This lever carries a robot vacuum's bumper movement to a return spring and a switch. Datum: its pivot's centre at mid height; x forward, y outboard, mm.

It turns on a fixed plastic post, 6.0 across at the top and 6.13 at the foot, between a seat and a washer 6.3 apart. The bumper's inner face rests on it near x 4, y 48, and pushes it 4 back, sliding up to 2.8 sideways as it goes. A compression spring, 5.5 outside and 4.7 inside, 26 long when free, 0.17 N/mm, stands on a fixed seat at x -28.5, y -20 and should be 18 to 19 long at rest. The switch's lever waits at x -21.5, y -10.3 and is pressed toward -y.

The robot has one on each side, as mirror images; a single shape should serve both. No grease, some dust. 600,000 a year.

Acetal slides on the post and on the bumper without grease, and injection moulding gives the whole lever in one shot. To serve both sides it is symmetrical about mid height, where the mould parts: turned over, it becomes the other hand.

A 10 mm hub with a 6.35 mm bore turns freely on the post, and 6 mm of height leaves 0.3 mm under the washer. The long arm ends in a 5 mm round tip, so it can roll and slide on the bumper. Behind the pivot a 3 mm bar carries a peg, 3.8 mm at its end, that keeps the spring in place, and a finger for the switch.

At full travel the spring gives about 1.7 N, so the tip sees 1.7 x 28.5 / 47.5 = 1 N. At the hub's edge that bends the 3.2 x 6 mm arm with some 42 N mm, about 4 MPa, which is little for acetal.

CAD program (CadQuery, mm):

```python
"""Feeler arm. Carries the bumper's push to its spring and switch."""

import math
import cadquery as cq

DRAFT = 1.0


def polar(r, angle, centre=(0, 0)):
    return centre[0] + r * math.cos(math.radians(angle)), centre[1] + r * math.sin(math.radians(angle))


FEELER = (140, 31)
FEELER_H = 6
FEELER_TIP = polar(161.85, 29)
FEELER_SPRING_X = 111.5
BUMP_SWITCH = (123.1, 13)


def strip(a, b, t):
    """A straight rib's outline, t thick."""
    way = math.degrees(math.atan2(b[1] - a[1], b[0] - a[0]))
    corners = [polar(t / 2, way + turn, p) for p, turn in ((a, -90), (b, -90), (b, 90), (a, 90))]
    return cq.Workplane("XY").polyline(corners).close()


x, y = FEELER
tip, spring, nose = (FEELER_TIP[0] - x, FEELER_TIP[1] - y), FEELER_SPRING_X - x, BUMP_SWITCH[0] - 4.6 - x
nose_end = BUMP_SWITCH[1] + 8.95 - y
half = FEELER_H / 2

arm = cq.Workplane("XY").circle(5).extrude(half, taper=DRAFT)
arm = arm.union(strip((0, 0), tip, 3.2).extrude(half, taper=DRAFT))
arm = arm.union(cq.Workplane("XY").moveTo(*tip).circle(5 / 2).extrude(half, taper=DRAFT))
arm = arm.union(
    cq.Workplane("XY").moveTo((spring - 3) / 2, 0).rect(3 - spring, 3).extrude(half, taper=DRAFT)
)
arm = arm.union(
    cq.Workplane("XY")
    .moveTo(nose, nose_end / 2)
    .slot2D(abs(nose_end) + 2.4, 2.4, 90)
    .extrude(half, taper=DRAFT)
)
arm = arm.union(arm.mirror("XY"))

# guides the spring
post = (
    cq.Workplane("XZ", origin=(spring, -1, 0))
    .circle(3.8 / 2 + 5 * math.tan(math.radians(DRAFT)))
    .extrude(5, taper=DRAFT)
)
arm = arm.union(post)
arm = arm.cut(cq.Workplane("XY").circle(6.35 / 2).extrude(FEELER_H, both=True))

result = arm
```
